- Keeps drips from a liquid basin above off a circuit board and a cable hole in a robot's deck.
- Datum: deck top z = 0, robot axis x = y = 0.
- Board: x 107 to 177, y −45 to 65, its top at z = 7.6. Leads above it reach z = 52.
- Cable hole: 28 mm, at (123, −63). A screw head 10.5 across and 3.3 high, at (150, −75), must be covered too.
- Leads already in place enter from the −x side: four at y −40 to −20, up to z = 41, and one at y = 39, up to z = 48.
- M4 threads in the deck at (187, −23) and (187, 13).
- Room: x above 102, inside a 196 mm radius about the axis, y within ±95, z below 120. It goes in from the +x side.
- Load: its own weight. Disinfectant drips and fog.
- 200 a year.

The hood has to go on after the leads are connected, so it is a closed box with slots that are open at the foot. One slot is 24 mm wide and 45 high for the four leads, the other 12 wide and 49 high for the single one. The roof has no opening.

It measures 77 × 156 × 57 mm outside. The length covers the board, the cable hole and the screw head, with about 1 mm left beside the head. The inside height of 55.4 mm clears the highest lead by 3 mm. A square rear corner would reach 199 mm from the axis, past the 196 mm limit. A 14 mm corner radius brings it to 194.

Walls of 1.6 mm are enough for a cover that carries nothing. Two ears 4.5 mm thick take the M4 screws on the open side, where a driver reaches them. At 200 a year I print it in PA12 powder, which needs no tool and makes slots and ears in one piece.

The model, in CadQuery:

```python
"""Board hood. Keeps drips off the mist board and the cable hole; it drops over the leads."""

import cadquery as cq

CLEAR = {3: 3.4, 4: 4.5, 5: 5.5, 6: 6.6}
EAR_T = 4.5
HOOD, HOOD_AT, HOOD_WALL, HOOD_CORNER, HOOD_SCREWS = (77, 156, 57), (142, -5), 1.6, 14, [(187, -23), (187, 13)]
HOOD_SLOTS = [((104, -30), (8, 24), 45), ((104, 39), (8, 12), 49)]  # for the leads: place, size, height


def slab(size, height, at, r=0):
    """A block with round corners, standing on the XY plane."""
    block = cq.Workplane("XY").center(*at).rect(size[0], size[1]).extrude(height)
    return block.edges("|Z").fillet(r) if r else block


def shifted(points, by):
    return [(x + by[0], y + by[1]) for x, y in points]


hood = slab(HOOD, HOOD[2], HOOD_AT, HOOD_CORNER)
ears = cq.Workplane("XY").pushPoints(shifted(HOOD_SCREWS, (-3.5, 0))).slot2D(20, 13).extrude(EAR_T)
hood = hood.union(ears)
hood = hood.cut(slab([v - 2 * HOOD_WALL for v in HOOD], HOOD[2] - HOOD_WALL, HOOD_AT, HOOD_CORNER - HOOD_WALL))
for at, size, high in HOOD_SLOTS:
    hood = hood.cut(slab(size, high, at))
hood = hood.cut(cq.Workplane("XY").pushPoints(HOOD_SCREWS).circle(CLEAR[4] / 2).extrude(EAR_T))

result = hood
```
